When a robot vacuum cleaner parks, two contacts under its nose meet sprung pins of the dock. Please design that contact, one shape for both sides, 100,000 a year.

Measure heights from the floor and distances outward from the machine's centreline. The dock's pin presses up with about 2 N at 29.5 mm, and may land 4 mm off in any direction. It brings 1 A at 20 V. The machine's underside is at 8 mm; the contact should stand proud of it but stay above 7 mm. It reaches the outside through a window 14.4 mm long in the driving direction, from 22.8 to 36.2 mm out. The contact goes in from above. Inside, a boss for a 2.2 mm tapping screw ends at 18 mm height, 41 mm out. A wire 1.3 mm thick must be soldered on there. Floors may be damp from mopping, and the pin wipes the face at every visit.

The contact is one bent strip: a face below, an upright through the window, and a tab on the boss. A strip of brass C260, 0.5 mm thick and 14 mm wide, bends sharply, solders well and carries 1 A with ease. A progressive die makes it, and nickel plating guards it against damp and wear.

The face lies at 7.5 mm and is flat for 12 mm, from 23 to 35 mm out, so a pin that lands 4 mm off still meets it. Two bends of 0.5 mm inner radius lead up to the tab at 18 mm. The tab has a 2.5 mm hole for the screw and a 1.6 mm hole beside it for the wire.

At worst the pin's 2 N acts about 13.5 mm from the edge of the screw's head. That bends the strip with 27 N mm, or 27 / 0.58 = 47 MPa, far below yield, so the face springs back. Both sides use the same piece, turned round.

The part in CadQuery (millimetres):

```python
"""Charging plate. Built from the inner edge of its contact face."""

import cadquery as cq

SMALL_CLEAR = 2.5
CLEAR_Z = 8  # floor clearance
PLATE_Y = (23, 36)
PLATE_W = 14
PLATE_T = 0.5
PLATE_Z = 18
PLATE_SCREW = 41

PLATE_FACE_Z = CLEAR_Z - 0.5
PLATE_FOOT = PLATE_Y[1] - PLATE_Y[0] - 2 * PLATE_T
PLATE_RISE = PLATE_Z - PLATE_FACE_Z - 3 * PLATE_T
PLATE_FLANGE = 9
PLATE_WIRE_X, PLATE_WIRE_D = 4.6, 1.6

# Section of the bent strip: along its underside, then back along its upper side
plate = (
    cq.Workplane("YZ")
    .hLine(PLATE_FOOT)
    .tangentArcPoint((2 * PLATE_T, 2 * PLATE_T))
    .vLine(PLATE_RISE)
    .tangentArcPoint((PLATE_T, PLATE_T))
    .hLine(PLATE_FLANGE)
    .vLine(PLATE_T)
    .hLine(-PLATE_FLANGE)
    .tangentArcPoint((-2 * PLATE_T, -2 * PLATE_T))
    .vLine(-PLATE_RISE)
    .tangentArcPoint((-PLATE_T, -PLATE_T))
    .hLine(-PLATE_FOOT)
    .close()
    .extrude(PLATE_W / 2, both=True)
)

plate = (
    plate.faces(">Z")
    .workplane(origin=(0, PLATE_SCREW - PLATE_Y[0], 0))
    .hole(SMALL_CLEAR)
)
plate = (
    plate.faces(">Z")
    .workplane(origin=(PLATE_WIRE_X, PLATE_SCREW - PLATE_Y[0], 0))
    .hole(PLATE_WIRE_D)  # for the wire
)

result = plate
```
